A flat lead of three 1.2 mm wires, side by side, leaves a small servo through its end wall. Design the piece that protects it there from a sharp bend, keeps dust out, and helps the case to hold the lead when someone pulls on the plug.

Take the wall's outer face and the lead's axis as datum. The wall is 1.05 mm thick. Its opening is 5 mm wide and 1.96 mm high with 0.5 mm corners, split at mid height between two shells that close on the piece. Inside, there is room for 1.2 mm of length and, between two screw posts, 6.85 mm of width; outside, keep within 6 mm of the wall. The lead is threaded through before soldering. 50,000 are needed a year.

The piece has to bend with the lead and be squeezed by the shells, so it is moulded in soft TPE.

It is 2.4 mm thick throughout. The 1.96 mm opening therefore squeezes it by 0.22 mm on each side, which seals the gap and grips the lead. The neck is as long as the wall, 1.05 mm, and fills the 5 mm width. On both sides of the wall the body widens to 6.8 mm, so 0.9 mm at each edge stops it from sliding through. The inner flange is 0.9 mm long.

Outside, 5.1 mm of sleeve spreads the bend. Its end is rounded.

The slot is 3.5 x 1.1 mm on a lead of 3.6 x 1.2 mm, tight enough to grip yet still threaded by hand. It leaves 0.65 mm of TPE above and below. A slide in the mould forms it.

The part in OpenSCAD (millimetres):

```openscad
// Lead sleeve. Origin on the lead's axis, at the case's outer face.

$fn = 96;
eps = 0.01;

WALL = 1.05;
WIRE_D = 1.2;
SLEEVE_W = 6.8;
SLEEVE_T = 2.4;
SLEEVE_OUT = 5.1;
SLEEVE_NECK_W = 5;
SLEEVE_FLANGE = 0.9;
SLEEVE_SLOT = [3 * WIRE_D - 0.1, WIRE_D - 0.1];  // tight on the lead
CORNER_R = 0.5;
END_FILLET = 0.25;

// Places children at the corner centres of a rounded rectangle
module corners(width) {
    for (x = [-1, 1], y = [-1, 1])
        translate([x * (width / 2 - CORNER_R), y * (SLEEVE_T / 2 - CORNER_R), 0])
            children();
}

module rounded_bar(width, length) {
    linear_extrude(length)
        hull()
            corners(width) circle(CORNER_R);
}

// Round post with its lower rim filleted
module filleted_post(length) {
    rotate_extrude()
        polygon(concat(
            [[0, 0]],
            [for (i = [0:24])
                let (a = -90 + i * 90 / 24)
                [CORNER_R - END_FILLET + END_FILLET * cos(a),
                 END_FILLET + END_FILLET * sin(a)]],
            [[CORNER_R, length], [0, length]]
        ));
}

module slot(size, length) {
    linear_extrude(length)
        hull()
            for (x = [-1, 1])
                translate([x * (size[0] - size[1]) / 2, 0])
                    circle(d = size[1]);
}

// Drawn along z, then laid along x
rotate([90, 0, 90])
    difference() {
        union() {
            // outer body, rounded at its free end
            translate([0, 0, -SLEEVE_OUT])
                hull()
                    corners(SLEEVE_W) filleted_post(SLEEVE_OUT);

            // neck through the wall
            translate([0, 0, -eps])
                rounded_bar(SLEEVE_NECK_W, WALL + 2 * eps);

            // inner flange
            translate([0, 0, WALL])
                rounded_bar(SLEEVE_W, SLEEVE_FLANGE);
        }
        translate([0, 0, -SLEEVE_OUT - eps])
            slot(SLEEVE_SLOT, 2 * SLEEVE_OUT + 2 * eps);
    }
```
